- Underside of a 300 g indoor robot's body; 20,000 a year.
- Origin midway between the wheels, 22 mm below the axles; x left, y rearward, z up (mm).
- Upper shell: seam at z 22, outline y ±40 at the middle, ±45.8 at x ±41; inside rebate 1 deep, 1.6 high, front and rear. Bosses for 2 mm screws at (±34.2, −37.1), (±18.4, 34.4).
- Side frames: 2 mm plates from x ±37.5, ends of radius 15.5 about axles at y ±27.
- Side covers rest on the flanks, x ±41.
- Circuit board: underside z 14.6; 1.7 mm screws at (±27, −16.5), (±27, 7.5).
- Two switches to work from below: plungers (±13.4, −16.6), z 12.1, 1.6 N, travel 0.2.
- Contacts 4.6 × 6 at (±13.4, −30.6), z 13.1; dock pins arrive from the front.
- Cell 18.6 × 68 across, y 21.8, z 22. Speaker 18 × 13 × 3, y 33.6, z 22, facing rearward.
- Charge light's guide (0, −16.7), 3.2 across; infrared lamp (0, −8.9).

Almost every neighbour sits in this piece, so one moulding should locate them all. ABS, injection moulded, gives the ribs, bosses and visible skin in one shot. The wall is 2 mm.

Grooves at both flanks trap the side frames with 0.1 mm play, so the frames need no screws. A 0.9 mm tongue along the front and rear seam enters the upper shell's rebate. The body screws sit in wells 4.1 mm across, with 1.6 mm of plastic under their heads.

The switches get buttons moulded into the floor: tongues 3.4 mm wide, 0.9 mm thick and 7.1 mm from pip to root. Each must move 0.3 mm, made up of a 0.1 mm gap and the switch's 0.2 mm. Bending takes about 1.1 N, so a press needs about 2.7 N with the switch. The pips stand 0.6 mm proud, for a fingertip to find.

Two recesses 5 mm wide run out through the nose, so that the dock's pins can slide in. Ribs cut to the cell's round cradle it.

The part in FreeCAD (millimetres):

```python
"""Lower shell."""

import math

import FreeCAD as App
import Part
from FreeCAD import Vector

UP = Vector(0, 0, 1)
DOWN = Vector(0, 0, -1)
LEFT = Vector(1, 0, 0)
SIDES = (1, -1)  # left and right
DRAFT, BOSS_DRAFT = 0.75, 1.25  # degrees on most ribs and the dock pins' recesses, and on the circuit board's bosses; the body screws' wells, bosses and ribs have 0.6
RIB, ROOT = 1.2, 0.6  # a rib's thickness, and the round in inside corners
PLAY = 0.1  # each side of a piece that is only located
BIG_CLEAR = 2.3
SMALL_PILOT = 1.35
SMALL_BOSS = 3.8
LUG_PITCH = 9
LUGS_BETWEEN = 6
AXLE_Z, AXLE_Y = 22, LUGS_BETWEEN * LUG_PITCH / 2  # the axles lie at y = -AXLE_Y (sprockets) and +AXLE_Y (idlers)
COVER_R = 18.8
FRAME_X = 37.5
PLATE_T = 2
FRAME_R = 15.5
WAIST_R, WAIST_HALF, FLARE_R, BODY_HALF, SHELL_WALL = 13, 12, 75, 41, 2
LIP_R, LIP_HALF, TONGUE_H = 14, 36, 1.5
FLOOR_Z = AXLE_Z - WAIST_R
BODY_SCREWS = [(s * x, y) for x, y in ((34.2, -37.1), (18.4, 34.4)) for s in SIDES]
BODY_WELL, SEAT = 4.1, 1.6  # SEAT: plastic under a screw's head
PAIR_X = (13.4, -13.4)  # charging contacts and buttons
RECESS_W, RECESS_Y, RECESS_Z, RECESS_CORNER = 5, -26.6, 13.1, 0.7
CONTACT = (4.6, 6)
CONTACT_Y = -30.6
BUTTON_Y, BUTTON_W, BUTTON_SLIT, BUTTON_SUNK, BUTTON_T, PIP_PROUD = (-16.6, -8.9), 5, 0.8, 0.3, 0.9, 0.6
CHARGE_LIGHT = (0, -16.7)
DOCK_LINK = (0, -8.9)
PIPE_TIP, PIPE_BODY = (2.2, 2), (3.2, 2.6)  # diameter and length of a light pipe's two steps
PIPE_SEAT = PIPE_BODY[0] + 2 * PLAY
PIPE_WINDOW = PIPE_TIP[0] + 2 * PLAY
BOARD_Z = 14.6
BOARD_SCREWS = [(s * 27, y) for y in (-16.5, 7.5) for s in SIDES]
SWITCH_H = 2.5
NUB_GAP = 0.1
CELL_D = 18.6
CELL_Y = 21.8
CRADLE_X = (-26, -7.5, 7.5, 26)
CELL_ROOM = (19, 68.8)
SPEAKER, SPEAKER_Y, SPEAKER_RIM = (18, 13, 3), 33.6, 1.3


def tan(a):
    return math.tan(math.radians(a))


def pin(at, way, d, length, draft=DRAFT):
    """A round boss or hole, d across at its start, that narrows along its way (widens, if draft is negative)."""
    if draft:
        return Part.makeCone(d / 2, d / 2 - length * tan(draft), length, Vector(*at), way)
    return Part.makeCylinder(d / 2, length, Vector(*at), way)


def rectangle(centre, width, depth, corner=0):
    """A level rectangular wire, with rounded corners if corner is given."""
    x, y = width / 2 - corner, depth / 2 - corner
    points = [centre + Vector(i * x, j * y, 0) for i, j in ((1, 1), (-1, 1), (-1, -1), (1, -1))]
    if not corner:
        return Part.makePolygon(points + points[:1])
    arcs = [Part.makeCircle(corner, p, UP, 90 * i, 90 * i + 90) for i, p in enumerate(points)]
    edges = []
    for i, arc in enumerate(arcs):
        edges += [Part.makeLine(arcs[i - 1].Vertexes[-1].Point, arc.Vertexes[0].Point), arc]
    return Part.Wire(edges)


def pad(at, way, size, length, draft=DRAFT, corner=0):
    """The same with a rectangular section; size[0] lies along x."""
    start, grow = Vector(*at), -length * tan(draft)
    near = rectangle(start, size[0], size[1], corner)
    far = rectangle(start + way * length, size[0] + 2 * grow, size[1] + 2 * grow, corner + grow if corner else 0)
    return Part.makeLoft([near, far], True, True)


def face_of(edges):
    return Part.Face(Part.Wire(Part.sortEdges(edges)[0]))


def flare_y(inset, x):
    """The height of the body's section at x, beyond its flat middle."""
    return WAIST_R + FLARE_R - math.sqrt((FLARE_R + inset) ** 2 - (abs(x) - WAIST_HALF) ** 2)


def flare(inset, x1, x2):
    """The flared edge of the body's section from x1 to x2, both on one side."""
    r, middle = FLARE_R + inset, math.copysign(WAIST_HALF, x1 + x2)
    a1, a2 = [270 + math.degrees(math.asin((x - middle) / r)) for x in (x1, x2)]
    return Part.makeCircle(r, Vector(middle, WAIST_R + FLARE_R, 0), UP, a1, a2)


def flat(inset):
    y = WAIST_R - inset
    return Part.makeLine(Vector(-WAIST_HALF, y, 0), Vector(WAIST_HALF, y, 0))


def waist_edges(inset, half):
    return [flare(inset, -half, -WAIST_HALF), flat(inset), flare(inset, WAIST_HALF, half)]


def waist(inset, half):
    """The body's section: x across the robot, y outward from the line through the axles."""
    y = flare_y(inset, half)
    base = Part.makePolygon([Vector(half, y, 0), Vector(half, 0, 0), Vector(-half, 0, 0), Vector(-half, y, 0)])
    return face_of(waist_edges(inset, half) + base.Edges)


def round_the_axles(section, side):
    """A section carried over the top (side 1) or under the bottom (-1) of both axles."""
    axle = Vector(0, -AXLE_Y, AXLE_Z)
    face = section.transformed(App.Placement(axle, App.Rotation(Vector(1, 0, 0), side * 90)).toMatrix())
    nose = face.revolve(axle, Vector(side, 0, 0), 90)
    tail = nose.mirror(Vector(0, 0, 0), Vector(0, 1, 0))
    return face.extrude(Vector(0, 2 * AXLE_Y, 0)).fuse([nose, tail]).removeSplitter()


def body_half(inset, side):
    return round_the_axles(waist(inset, BODY_HALF), side)


def shell_wall(side):
    """The plain wall of a shell, with a groove at each end that traps a side frame."""
    a, b, floor, lean = FRAME_X - PLAY, FRAME_X + PLATE_T + PLAY, FRAME_R + PLAY, 0.1
    hub, inner_r = Vector(WAIST_HALF, WAIST_R + FLARE_R, 0), FLARE_R + SHELL_WALL

    def meet(p, q, r):
        """Where the line from p toward q enters the circle of radius r around the flare's centre."""
        way = (q - p).normalize()
        along = (hub - p).dot(way)
        gap = (hub - p - way * along).Length
        return p + way * (along - math.sqrt(r ** 2 - gap ** 2))

    # The round between the wall and the groove's inner rib
    low, high = Vector(a - RIB, LIP_R, 0), Vector(a - RIB - lean, COVER_R, 0)
    aside = Vector(low.y - high.y, high.x - low.x, 0).normalize() * ROOT
    centre = meet(low + aside, high + aside, inner_r + ROOT)
    start = centre + (hub - centre).normalize() * ROOT
    end = centre - aside
    middle = centre + (start + end - centre * 2).normalize() * ROOT

    lip = Vector(a - lean, LIP_R, 0)
    step = meet(lip, Vector(a, floor, 0), inner_r)
    groove = [
        Vector(a, flare_y(SHELL_WALL, a), 0),
        Vector(a, floor, 0),
        Vector(b, floor, 0),
        Vector(b + lean, LIP_R, 0),
        Vector(BODY_HALF - 3 * lean, LIP_R, 0),
        Vector(BODY_HALF, COVER_R, 0),
        Vector(BODY_HALF, flare_y(0, BODY_HALF), 0),
    ]
    edges = [flare(SHELL_WALL, WAIST_HALF, start.x), Part.Arc(start, middle, end).toShape()]
    edges += Part.makePolygon([end, low, lip, step]).Edges
    edges.append(flare(SHELL_WALL, step.x, a))
    edges += Part.makePolygon(groove).Edges
    edges.append(flare(0, WAIST_HALF, BODY_HALF))
    edges += [e.mirror(Vector(0, 0, 0), Vector(1, 0, 0)) for e in edges]
    return round_the_axles(face_of(edges + [flat(0), flat(SHELL_WALL)]), side)


def seam_band(outer, inner, half, height):
    """The strip between two insets along the front and rear seam."""
    ends = [Part.makeLine(Vector(s * half, flare_y(outer, half), 0), Vector(s * half, flare_y(inner, half), 0)) for s in SIDES]
    band = face_of(waist_edges(outer, half) + waist_edges(inner, half) + ends).extrude(Vector(0, 0, height))
    return [band.transformed(App.Placement(Vector(0, s * AXLE_Y, AXLE_Z), App.Rotation(UP, 90 - s * 90)).toMatrix()) for s in SIDES]


def speaker_room(play=0):
    """The speaker's seat; it flares behind the speaker, toward the seam."""
    length, high, thick = SPEAKER
    face, back, top = SPEAKER_Y + thick / 2 + play, SPEAKER_Y - thick / 2 - play, high / 2 + play
    half = length / 2 + PLAY
    points = [Vector(-half, y, AXLE_Z + z) for y, z in ((face, -top), (face, top), (back, top), (back - 0.8, 0), (back, -top))]
    return Part.Face(Part.makePolygon(points + points[:1])).extrude(Vector(2 * half, 0, 0))


def baffle(way):
    """Two cheeks and a ledge, which close the room between the speaker's rim and the upper shell's sound slots off from the rest of the body."""
    face = SPEAKER_Y + SPEAKER[2] / 2
    cheeks = [pad((x, face + 3, AXLE_Z), way, (RIB, 6.4), 12, -DRAFT) for x in CRADLE_X[1:3]]
    return cheeks + [pad((0, face + 0.4, AXLE_Z + way.z * (SPEAKER[1] / 2 - SPEAKER_RIM)), way, (2 * CRADLE_X[2], 1.2), 6, -DRAFT)]


def cell_room():
    d, length = CELL_ROOM
    return pin((-length / 2, CELL_Y, AXLE_Z + (d - CELL_D) / 2), LEFT, d, length, 0)


def lower_recesses():
    """What is sunk into the lower shell from below: the screws' wells, and the ways of the dock's pins."""
    wells = [pin((x, y, AXLE_Z - SEAT), DOWN, BODY_WELL, AXLE_Z, -0.6) for x, y in BODY_SCREWS]
    return wells + [pad((x, RECESS_Y - 8, RECESS_Z), DOWN, (RECESS_W, 16), 8, -DRAFT, RECESS_CORNER) for x in PAIR_X]


def button_slot(x, width, z, height):
    """A block with round ends, centred on a button's tip and root."""
    tip, root = BUTTON_Y
    r = width / 2
    edges = [
        Part.makeCircle(r, Vector(x, root, z), UP, 0, 180),
        Part.makeLine(Vector(x - r, root, z), Vector(x - r, tip, z)),
        Part.makeCircle(r, Vector(x, tip, z), UP, 180, 360),
        Part.makeLine(Vector(x + r, tip, z), Vector(x + r, root, z)),
    ]
    return Part.Face(Part.Wire(edges)).extrude(Vector(0, 0, height))


inner, tip, root = FLOOR_Z + SHELL_WALL, *BUTTON_Y
tongue_top = FLOOR_Z + BUTTON_SUNK + BUTTON_T

pieces = [pin((x, y, AXLE_Z), DOWN, BODY_WELL + 2, AXLE_Z, -0.6) for x, y in BODY_SCREWS]
pieces += [pad((x, y + math.copysign(6, y), AXLE_Z - 1), DOWN, (RIB, 8), AXLE_Z, -0.6) for x, y in BODY_SCREWS]
pieces += [pin((x, y, BOARD_Z), DOWN, SMALL_BOSS, 10, -BOSS_DRAFT) for x, y in BOARD_SCREWS]
pieces += [pad((x, RECESS_Y - 6, BOARD_Z), DOWN, (RECESS_W + 2.8, 16.4), 8, -DRAFT) for x in PAIR_X]
pieces.append(pin((*CHARGE_LIGHT, inner + 2), DOWN, PIPE_SEAT + 2, 4, -DRAFT))
pieces += [pad((x, CELL_Y + 6, AXLE_Z - 4), DOWN, (RIB - 0.2, 31), 12, -DRAFT) for x in CRADLE_X]
pieces += [pad((s * (CELL_ROOM[1] / 2 + 1), CELL_Y, AXLE_Z - 5), DOWN, (1.6, 8), 12, -DRAFT) for s in SIDES]
pieces += baffle(DOWN)
pieces += [pad((s * (SPEAKER[0] / 2 + 0.75), SPEAKER_Y, AXLE_Z - 4), DOWN, (RIB - 0.2, SPEAKER[2]), 8, -DRAFT) for s in SIDES]
fittings = pieces[0].multiFuse(pieces[1:]).removeSplitter()
fittings = fittings.cut(cell_room()).cut(speaker_room())
fittings = fittings.common(body_half(SHELL_WALL / 2, -1))

shell = shell_wall(-1)
shell = shell.fuse(seam_band(SHELL_WALL / 2 + PLAY, SHELL_WALL, LIP_HALF, TONGUE_H))
shell = shell.fuse(fittings.Solids).removeSplitter()
shell = shell.cut(lower_recesses())
shell = shell.cut([pin((x, y, AXLE_Z), DOWN, BIG_CLEAR, 3, 0) for x, y in BODY_SCREWS])
shell = shell.cut([pin((x, y, BOARD_Z), DOWN, SMALL_PILOT, 5.5, 0) for x, y in BOARD_SCREWS])
shell = shell.cut([pad((x, CONTACT_Y, RECESS_Z), UP, (RECESS_W, CONTACT[1] + 3 * PLAY), BOARD_Z - RECESS_Z, -8) for x in PAIR_X])  # the board's contacts drop into these windows

# Power and reset buttons: tongues in a shallow recess, thinned from inside, each with a nub under its switch
hinge = Part.makeBox(40, 10, 10, Vector(-20, root - 0.6, FLOOR_Z - 2))
shell = shell.cut([button_slot(x, BUTTON_W, FLOOR_Z + BUTTON_SUNK - 1, 1) for x in PAIR_X])
shell = shell.cut([button_slot(x, BUTTON_W, tongue_top, SHELL_WALL).cut(hinge) for x in PAIR_X])
for x in PAIR_X:
    tongue = button_slot(x, BUTTON_W - 2 * BUTTON_SLIT, FLOOR_Z, SHELL_WALL)
    shell = shell.cut(button_slot(x, BUTTON_W, FLOOR_Z, SHELL_WALL).cut(tongue).cut(hinge))
shell = shell.removeSplitter()
shell = shell.fuse([pin((x, tip, FLOOR_Z + BUTTON_SUNK), DOWN, 3, BUTTON_SUNK + PIP_PROUD, 35) for x in PAIR_X])
shell = shell.fuse([pin((x, tip, tongue_top), UP, 1.8, BOARD_Z - SWITCH_H - NUB_GAP - tongue_top, 3) for x in PAIR_X])
shell = shell.removeSplitter()
shell = shell.cut([pin((x, root, FLOOR_Z), UP, 1.4, SHELL_WALL, 0) for x in PAIR_X])

# Openings of the charge light and of the infrared link to the dock
shell = shell.cut([pin((*CHARGE_LIGHT, FLOOR_Z), UP, PIPE_WINDOW, SHELL_WALL, 0), pin((*CHARGE_LIGHT, FLOOR_Z), UP, 4, 0.4, 65)])
shell = shell.cut(pin((*CHARGE_LIGHT, inner), UP, PIPE_SEAT, 3, 0))
shell = shell.cut([pin((*DOCK_LINK, FLOOR_Z), UP, 3.2, SHELL_WALL, 0), pin((*DOCK_LINK, FLOOR_Z), UP, 4.6, 0.8, 45)])

result = shell.removeSplitter()
Part.show(result)
```
